An underwater vehicle needs its aerial above the water when it surfaces. It floats nearly awash.
- The aerial is a potted stick 17.8 mm across and 140 mm long, for satellite positioning and 2.4 GHz; its lead leaves at the bottom. What covers it must let both through.
- The datum is the flat top of an aluminium pad, about 9 mm above the hull's crown. The aerial's lower end should be at least 15 mm above it.
- The pad has a hole of 26 mm, 9 mm deep, with a chamfered mouth and a smaller lead hole below. Round it are four M3 threads, 5 mm deep, on a 50 mm circle.
- The nearest fitting on the pad begins 32 mm from the hole's axis.
- Nothing more than 260 mm above the pad.
- 6 bar outside, a dry hull below, and 2.5 knots through the water.
- Five a year.

Metal would screen the aerial, so the mast is turned from PVC bar; a mould wouldn't pay for five a year. An 18 mm bore runs up to 160 mm above the pad. With the stick at its top end, the aerial starts 20 mm up.

The stem is 31 mm across, which leaves a 6.5 mm wall. At 6 bar that carries about 2 × 0.6 × 15.5² / (15.5² − 9²) = 1.8 MPa at the bore, which is little for PVC. At 2.5 knots the drag is only some 6 N. The mast ends in a dome 208 mm above the pad.

At the foot, a flange 62 mm across and 9 mm thick takes the four screws and clears the nearest fitting by 1 mm. A 5 mm radius leads into the stem, where bending is greatest. An 8 mm spigot enters the pad's hole, with a groove for a 2 mm O-ring that keeps the sea out of the hull.

CAD program (OpenSCAD, mm):

```openscad
// Mast, drawn lying along x: x = 0 is the pad's flat top, and +x points up.

$fn = 96;
eps = 1;

CLEAR_M3 = 3.4;

PAD_W = 62;
MAST_R = 15.5;
MAST_H = 208;
MAST_FLANGE = 9;
MAST_NECK = 5;
MAST_SCREWS = 4;
MAST_SCREWS_R = 25;
MAST_SPIGOT_R = 13;
MAST_SPIGOT_L = 8;
MAST_BORE_R = 9;
MAST_BORE_TOP = 160;
MAST_GLAND = [-5.5, 2.65, 11.45]; // start, width, root radius; for an O-ring 22.5 x 2

function arc(centre, r, from, to, steps = $fn / 4) =
    [for (i = [0 : steps]) let (a = from + (to - from) * i / steps)
        centre + r * [cos(a), sin(a)]];

// Half section, points [r, height]
MAST_OUT = concat(
    [
        [0, -MAST_SPIGOT_L],
        [MAST_SPIGOT_R - 0.6, -MAST_SPIGOT_L],
        [MAST_SPIGOT_R - 0.05, 1.5 - MAST_SPIGOT_L],
        [MAST_SPIGOT_R - 0.05, 0],
        [PAD_W / 2, 0],
        [PAD_W / 2, MAST_FLANGE - 1],
        [PAD_W / 2 - 1, MAST_FLANGE]
    ],
    arc([MAST_R + MAST_NECK, MAST_FLANGE + MAST_NECK], MAST_NECK, 270, 180),
    arc([0, MAST_H - MAST_R], MAST_R, 0, 90)
);

module groove(start, width, root) {
    translate([0, 0, start])
        rotate_extrude()
            translate([root, 0])
                square([6, width]);
}

// A hole along z, from eps under its mouth, with a drill point at its end
module drill(d, depth) {
    r = d / 2;
    rotate_extrude()
        polygon([[0, -eps], [r, -eps], [r, depth], [0, depth + r / tan(59)]]);
}

module mast() {
    difference() {
        rotate_extrude()
            polygon(MAST_OUT);

        groove(MAST_GLAND[0], MAST_GLAND[1], MAST_GLAND[2]);

        translate([0, 0, -MAST_SPIGOT_L])
            drill(2 * MAST_BORE_R, MAST_SPIGOT_L + MAST_BORE_TOP);

        for (k = [0 : MAST_SCREWS - 1])
            rotate([0, 0, 360 * k / MAST_SCREWS])
                translate([MAST_SCREWS_R, 0, 0])
                    drill(CLEAR_M3, MAST_FLANGE + 1);
    }
}

rotate([0, 90, 0])
    mast();
```
